This part closes the rear of a gearbox, carries a 12 kg motor and holds one countershaft bearing loaded with up to 4.5 kN; 1,500 are needed a year. From the main axis and the part's joint face, the gearbox has a 142 mm bore, eight M8 threads at (±35, ±73) and (±73, ±35) mm and, at (-59.4, 59.4), a 6.02 mm hole for a 6 mm dowel that is pressed into this part; the 35 x 11 mm bearing ring starts 3.6 mm ahead of the face at (1.9, -38.7), and a 68 mm wheel on that axis fills 5 to 17 mm ahead. The motor's joint lies 38 mm behind, with an 80 x 6 mm spigot, four M8 threads on a 96 mm circle at 45 degrees and a 52 mm nose reaching 17.5 mm forward of its joint; its pinion ends 17.5 mm ahead of the face and must be guided before it meets the wheel, and its shaft seal needs oil.

A plate and a hollow neck in one iron casting, made round a single core, hold bearing and motor in line. The plate is 11.5 mm thick and 160 mm across its flats, which takes in the eight screws.

The pilot lip reaches 16 mm ahead. The pinion meets the wheel 12.5 mm before home, so the lip is already in its bore by then. The wheel reaches 38.7 + 34 = 72.7 mm from the axis, beyond the 71 mm lip, so a 20 mm wide slot lets it pass.

The motor screws go in from the gear side, with their heads sunk in 15 mm seats. The bearing seat is bored 34.98 mm for a tight ring. Two 6 mm ways take oil to the seal and back through the bearing. Four notches at the plate's edge let a bar part the joint.

CAD program (FreeCAD, mm):

```python
"""Adapter. Closes the gearbox, carries the motor and the second shaft's rear bearing.

Names that end in _X are stations along the shafts, rising toward the motor; the joint face is at PLATE_X = 143.5.
The part itself is built with that face at z = 0, the main axis as z and the motor toward +z.
"""

import math
import FreeCAD as App
import Part
from FreeCAD import Vector


def polar(radius, angle):
    return radius * math.cos(math.radians(angle)), radius * math.sin(math.radians(angle))


def pinwheel(u, v):
    return [(u, v), (-v, u), (-u, -v), (v, -u)]


class Gear:
    def __init__(self, module, teeth, helix, width):
        self.module = module
        self.teeth = teeth
        self.helix = helix  # positive is right-handed
        self.width = width

    @property
    def pitch_d(self):
        return self.module * self.teeth / math.cos(math.radians(self.helix))


class Ring:
    def __init__(self, bore, outside, width):
        self.bore = bore
        self.outside = outside
        self.width = width

    @property
    def seat(self):
        """The bore that grips it."""
        return self.outside - SEAT


class Roller(Ring):
    """A cylindrical roller bearing, whose inner ring comes out toward +z."""


DRAFT = 1  # sand castings
LEAD_IN = 0.5
SPOT_FACE = 1.5  # deep enough to clean up on a sand casting
GASKET = 0.5
SEAT = 0.02  # N7 round a bearing's outer ring, P9 beside a key
CLEARANCE = {3: 3.4, 4: 4.5, 5: 5.5, 6: 6.6, 8: 9}
CAST_R = 3
PAD_X = 143
PLATE_X, PLATE_REAR_X, PLATE_FLATS, PLATE_D = PAD_X + GASKET, 155, 160, 191
PLATE_PILOT, PLATE_SLIP, PLATE_PILOT_X, PILOT_BORE = 142, 0.02, 127.5, 128  # a long lip: it guides before the first stage's teeth meet
LIP_GAP, LIP_GAP_R, LIP_GAP_ARC = 20, 67.5, 44  # a slot along the lip, where the first wheel passes
PLATE_SCREWS = pinwheel(35, 73) + pinwheel(73, 35)
PLATE_SEAT, PLATE_SEAT_X = 15, PLATE_REAR_X - SPOT_FACE
PRY_NOTCHES, PRY_NOTCH, PRY_DEPTH = [(i * PLATE_FLATS / 2, j * 52) for i in (-1, 1) for j in (-1, 1)], 10, 6
DOWEL_AT = polar(84, 135)
DOWEL_D = 6
DOWEL_GRIP = 6.5
NECK_FLATS, NECK_CORNER, NECK_R, NECK_REAR_X = 104, 42.7, 6, 181.5
ROTOR_WAY, NECK_BORE, NECK_BORE_X, MOTOR_PILOT, MOTOR_PILOT_LENGTH = 30, 60, 156, 80, 6
OIL_WAYS, OIL_WAY = [(0, 25), (0, -26)], 6  # to the rotor's seal, and back through the second shaft's bearing
MOTOR_SCREWS = pinwheel(*polar(48, 45))
MOTOR_SCREW_X = 148
PINION_1, WHEEL_1 = Gear(0.8, 12, 20, 14), Gear(0.8, 79, -20, 12)
PINION_2, WHEEL_2 = Gear(1.25, 14, -18, 22.5), Gear(1.25, 61, 18, 20)
PINION_3, WHEEL_3 = Gear(2, 14, 15, 37), Gear(2, 60, -15, 35)
PINION_2_X = 104
WHEEL_1_X = PINION_2_X + PINION_2.width
STAGES = (PINION_1, WHEEL_1), (PINION_2, WHEEL_2), (PINION_3, WHEEL_3)
CENTRES_1, CENTRES_2, CENTRES_3 = ((pinion.pitch_d + wheel.pitch_d) / 2 for pinion, wheel in STAGES)
THIRD_ANGLE = -53.5
SECOND_ANGLE = THIRD_ANGLE - math.degrees(math.acos((CENTRES_1**2 + CENTRES_3**2 - CENTRES_2**2) / (2 * CENTRES_1 * CENTRES_3)))
SECOND_AXIS = polar(CENTRES_1, SECOND_ANGLE)
SECOND_BEARING, SECOND_FLOAT = Roller(15, 35, 11), 0.4  # two NJ 202 E; their float takes up the gasket, so nothing is shimmed
WHEEL_1_LENGTH = 13
SECOND_REAR_BEARING_X = WHEEL_1_X + WHEEL_1_LENGTH
SECOND_RELIEF = Ring(0, 22, 1)
ADAPTER_FACE_X = SECOND_REAR_BEARING_X + SECOND_FLOAT
UP = Vector(0, 0, 1)
FLIP = App.Rotation(Vector(1, 0, 0), 180)


def seat(steps, lead=LEAD_IN):
    """(diameter, z) corners of a bore that narrows in steps of (diameter, depth) below z = 0, with a lead-in at each mouth."""
    points, start = [], 0
    for d, depth in steps:
        points += [(d + 2 * lead, -start), (d, -start - lead), (d, -depth)]
        start = depth
    return points


def turned(points, position=Vector(0, 0, 0), rotation=App.Rotation()):
    """A body of revolution under an outline of (diameter, z) corners."""
    corners = [(0, points[0][1])] + points
    if points[-1][0]:
        corners.append((0, points[-1][1]))
    corners.append(corners[0])
    section = Part.Face(Part.makePolygon([Vector(d / 2, 0, z) for d, z in corners]))
    body = section.revolve(Vector(0, 0, 0), UP, 360)
    body.Placement = App.Placement(position, rotation)
    return body


def cylinders(d, height, z, places):
    """Upright cylinders that start at z."""
    return [Part.makeCylinder(d / 2, height, Vector(x, y, z)) for x, y in places]


def drill_point(d):
    return d / 2 / math.tan(math.radians(70))


def drilled(d, depth, position, rotation):
    """A blind hole that ends in the drill's point."""
    return turned([(d, 0), (d, -depth), (0, -depth - drill_point(d))], position, rotation)


def square(side, z):
    corners = pinwheel(side / 2, side / 2)
    return Part.makePolygon([Vector(x, y, z) for x, y in corners + corners[:1]])


def neck_outline(z, inset=0):
    """A square with bulged sides."""
    rise = NECK_FLATS / 2 - NECK_CORNER
    side_r = (NECK_CORNER**2 + rise**2) / (2 * rise)
    back = side_r - NECK_FLATS / 2  # from the axis to the centre of a side's arc
    corner = (math.sqrt(2 * (side_r - NECK_R)**2 - back**2) - back) / 2  # centre of the corner's rounding
    half = math.degrees(math.atan2(corner, corner + back))
    sides, corners = pinwheel(-back, 0), pinwheel(corner, corner)
    edges = []
    for k in range(4):
        turn = 90 * k
        edges.append(Part.makeCircle(side_r - inset, Vector(*sides[k], z), UP, turn - half, turn + half))
        edges.append(Part.makeCircle(NECK_R - inset, Vector(*corners[k], z), UP, turn + half, turn + 90 - half))
    return Part.Wire(edges)


def lip_gap(z, depth):
    """The slot along the lip, downward from z."""
    start, end = SECOND_ANGLE - LIP_GAP_ARC / 2, SECOND_ANGLE + LIP_GAP_ARC / 2
    centre = Vector(0, 0, z)
    outline = Part.Wire([
        Part.makeCircle(LIP_GAP_R + LIP_GAP / 2, centre, UP, start, end),
        Part.makeCircle(LIP_GAP / 2, Vector(*polar(LIP_GAP_R, end), z), UP, end, end + 180),
        Part.makeCircle(LIP_GAP_R - LIP_GAP / 2, centre, UP, start, end),
        Part.makeCircle(LIP_GAP / 2, Vector(*polar(LIP_GAP_R, start), z), UP, start + 180, start + 360),
    ])
    return Part.Face(outline).extrude(Vector(0, 0, -depth))


MOTOR_SCREW_SEAT, MOTOR_PILOT_DEPTH = 15, MOTOR_PILOT_LENGTH + 1
ADAPTER_INSIDE = [(PILOT_BORE, ADAPTER_FACE_X - PLATE_PILOT_X), (ROTOR_WAY, NECK_BORE_X - PLATE_PILOT_X + 1)]
ADAPTER_PILOT = [(PLATE_PILOT - PLATE_SLIP - 2, PLATE_PILOT_X - PLATE_X), (PLATE_PILOT - PLATE_SLIP, PLATE_PILOT_X - PLATE_X + 1), (PLATE_PILOT - PLATE_SLIP, 0)]


def adapter_body():
    """Plate and neck as cast, parted on the plate's front; z = 0 is that face as machined."""
    thick, rear = PLATE_REAR_X - PLATE_X, NECK_REAR_X - PLATE_X
    slope = math.tan(math.radians(DRAFT))

    disc = Part.makeCone(PLATE_D / 2, PLATE_D / 2 - thick * slope, thick)
    flats = Part.makeLoft([square(PLATE_FLATS, 0), square(PLATE_FLATS - 2 * thick * slope, thick)], True, True)
    plate = disc.common(flats)
    plate = plate.makeChamfer(0.8, [e for e in plate.Edges if e.CenterOfMass.z > thick - 0.01])

    neck = Part.makeLoft([neck_outline(thick), neck_outline(rear, (rear - thick) * slope)], True, True)
    body = plate.fuse(neck).removeSplitter()
    root = [e for e in body.Edges
            if abs(e.CenterOfMass.z - thick) < 0.01 and math.hypot(e.CenterOfMass.x, e.CenterOfMass.y) < 65]
    return body.makeFillet(CAST_R, root)


def neck_bore():
    """The cored room for the motor's nose, wider toward the motor."""
    front, rear = NECK_BORE_X - PLATE_X, NECK_REAR_X - PLATE_X
    return [(NECK_BORE - 2 * CAST_R, front), (NECK_BORE, front + CAST_R), (NECK_BORE + 2 * (rear - front - CAST_R) * math.tan(math.radians(2 * DRAFT)), rear)]


pilot, face = PLATE_X - PLATE_PILOT_X, PLATE_X - ADAPTER_FACE_X
adapter = adapter_body().fuse(turned(ADAPTER_PILOT)).removeSplitter()

cuts = [
    turned(neck_bore()),
    turned(seat(ADAPTER_INSIDE), Vector(0, 0, -pilot), FLIP),
    turned(seat([(MOTOR_PILOT, MOTOR_PILOT_DEPTH)]), Vector(0, 0, NECK_REAR_X - PLATE_X)),
]
cuts += cylinders(CLEARANCE[8], NECK_REAR_X - ADAPTER_FACE_X, -face, MOTOR_SCREWS)
cuts += cylinders(MOTOR_SCREW_SEAT, MOTOR_SCREW_X - ADAPTER_FACE_X, -face, MOTOR_SCREWS)
cuts += cylinders(OIL_WAY, NECK_BORE_X + CAST_R - ADAPTER_FACE_X, -face, OIL_WAYS)
cuts += cylinders(PLATE_SEAT, 2, PLATE_SEAT_X - PLATE_X, PLATE_SCREWS)
cuts += cylinders(CLEARANCE[8], PLATE_SEAT_X - PLATE_X, 0, PLATE_SCREWS)
cuts.append(lip_gap(-face, pilot))
cuts.append(turned(seat([(SECOND_BEARING.seat, SECOND_BEARING.width)]), Vector(*SECOND_AXIS, -face), FLIP))
cuts += cylinders(SECOND_RELIEF.outside, SECOND_BEARING.width + SECOND_RELIEF.width, -face, [SECOND_AXIS])
cuts += cylinders(PRY_NOTCH, PRY_DEPTH, 0, PRY_NOTCHES)
cuts.append(drilled(DOWEL_D, DOWEL_GRIP + 0.5, Vector(*DOWEL_AT, 0), FLIP))

for tool in cuts:
    adapter = adapter.cut(tool)

result = adapter.removeSplitter()
Part.show(result)
```
